Carton dust gets into our bellows cup, and a cloth disc inside is to stop it. The cloth is 36.5 mm across and 0.3 mm thick, with a 3 mm centre hole. Please design its frame.

Datum is the mid-plane of the groove that holds the frame. The groove is 37.4 mm in diameter with a 1 mm radius, in rubber that spreads and moves as the cup works. The frame goes in from below by hand, through openings of 27.5 and 25.3 mm, and comes out the same way for cleaning.

Air flows upward to a fitting whose end face is 5 mm above the datum, with a 14 mm opening in a nose about 18 mm across. When the cup shuts, the groove rises about 6 mm, so the disc meets that nose, and air must still pass. The folds also close on the disc between 25 and 32 mm diameter; keep it thin there. The load then comes within 13 mm below the datum. Yearly need: 20,000.

The frame must fold through a 25.3 mm opening and spring out to more than 37.4 mm, so it is TPE, injection moulded onto the cloth in one shot.

Its rim is a bead of 1 mm radius, 38.6 mm across: 1.2 mm larger than the groove, so it follows the rubber as it spreads. A 1.5 mm web grips the outer 1.75 mm of the cloth and stops at 33 mm diameter, outside the closing folds.

Six spokes lie on the upper side, where the flow presses the cloth against them. They are only 0.6 mm high, thin enough for the folds to close on. The melt enters at the 8 mm hub, joins through the cloth's centre hole and runs out along the spokes.

Ribs on the spokes, from 4 to 9 mm radius, cross the edge of the 14 mm opening and hold the cloth 1.5 mm off the nose. Below the hub a tab 5 mm long serves as handle. It ends 5.75 mm under the datum, or about 8.4 mm once the nose holds the disc's middle back, clear of the load at 13 mm.

CAD program (build123d, mm):

```python
"""Filter ring. The springy frame of the filter disc, moulded onto the cloth: rim, spokes with stand-off ribs above, pull tab below."""

from math import radians, sin, tan
from build123d import *

FOLD_D = 46
FOLD_SLOPE = 35
BEAD_R = 1.5
FOLD_WALL = 2.4
CREST_R = 1
RING_SQUEEZE = 1.2  # the bead is sprung into the groove of the upper fold, and follows it as it spreads
RING_BORE, RING_WEB = 33, 1.5  # the web ends outside the circle on which the folds stack
CLOTH_D, CLOTH_HOLE, CLOTH_T = 36.5, 3, 0.3
SPOKES, SPOKE_W, SPOKE_H, HUB_D = 6, 1.4, 0.6, 8  # back the cloth against the flow
STANDOFF_D, STANDOFF_W, STANDOFF_H = 18, 1.2, 1.5  # ribs on the spokes hold the cloth off the spigot
TAB_W, TAB_T, TAB_L, RING_DRAFT = 6, 1.6, 5, 2  # the disc is put in and pulled out by this tab
BEAD_AT = FOLD_D / 2 - BEAD_R
CREST_AT = BEAD_AT + BEAD_R / tan(radians(FOLD_SLOPE)) - (FOLD_WALL + CREST_R) / sin(radians(FOLD_SLOPE))
RING_D = 2 * (CREST_AT + CREST_R) + RING_SQUEEZE


def nearest(sketch, points):
    """The corners of a sketch at these points."""
    return [sketch.vertices().sort_by_distance(point)[0] for point in points]


def outline(*corners):
    """A face through corners (r, z), or (r, z, radius) where they are rounded."""
    with BuildSketch() as face:
        with BuildLine():
            Polyline(*[corner[:2] for corner in corners], close=True)
        make_face()
        for r, z, *radius in corners:
            if radius:
                fillet(nearest(face, [(r, z)]), *radius)
    return face.sketch


def ring_section():
    """Half section of the filter's rim: a bead, and a thin web that holds the cloth."""
    inner, rim = RING_BORE / 2, RING_D / 2 - CREST_R
    with BuildSketch() as section:
        add(outline((inner, -RING_WEB / 2), (rim, -RING_WEB / 2), (rim, RING_WEB / 2), (inner, RING_WEB / 2)))
        with Locations((rim, 0)):
            Circle(CREST_R)
    return section.sketch


with BuildPart() as ring:
    with BuildSketch(Plane.XZ):
        add(ring_section())
    revolve(axis=Axis.Z)
    Cylinder(HUB_D / 2, RING_WEB)
    with BuildSketch(Plane.XY.offset(CLOTH_T / 2)):
        with PolarLocations(0, SPOKES):
            Rectangle(RING_D / 2 - CREST_R, SPOKE_W, align=(Align.MIN, Align.CENTER))
    extrude(amount=SPOKE_H)
    with BuildSketch(Plane.XY.offset(CLOTH_T / 2 + SPOKE_H)):
        with PolarLocations((HUB_D + STANDOFF_D) / 4, SPOKES):
            SlotOverall((STANDOFF_D - HUB_D) / 2, STANDOFF_W)
    extrude(amount=STANDOFF_H - SPOKE_H, taper=RING_DRAFT)
    with BuildSketch(Plane.XY.offset(-RING_WEB / 2)):
        SlotOverall(TAB_W, TAB_T)
    extrude(amount=-TAB_L, taper=RING_DRAFT)
    with BuildSketch(Plane.XY.offset(-CLOTH_T / 2)):
        Circle(CLOTH_D / 2)
        Circle(CLOTH_HOLE / 2, mode=Mode.SUBTRACT)
    extrude(amount=CLOTH_T, mode=Mode.SUBTRACT)

result = ring.part
```
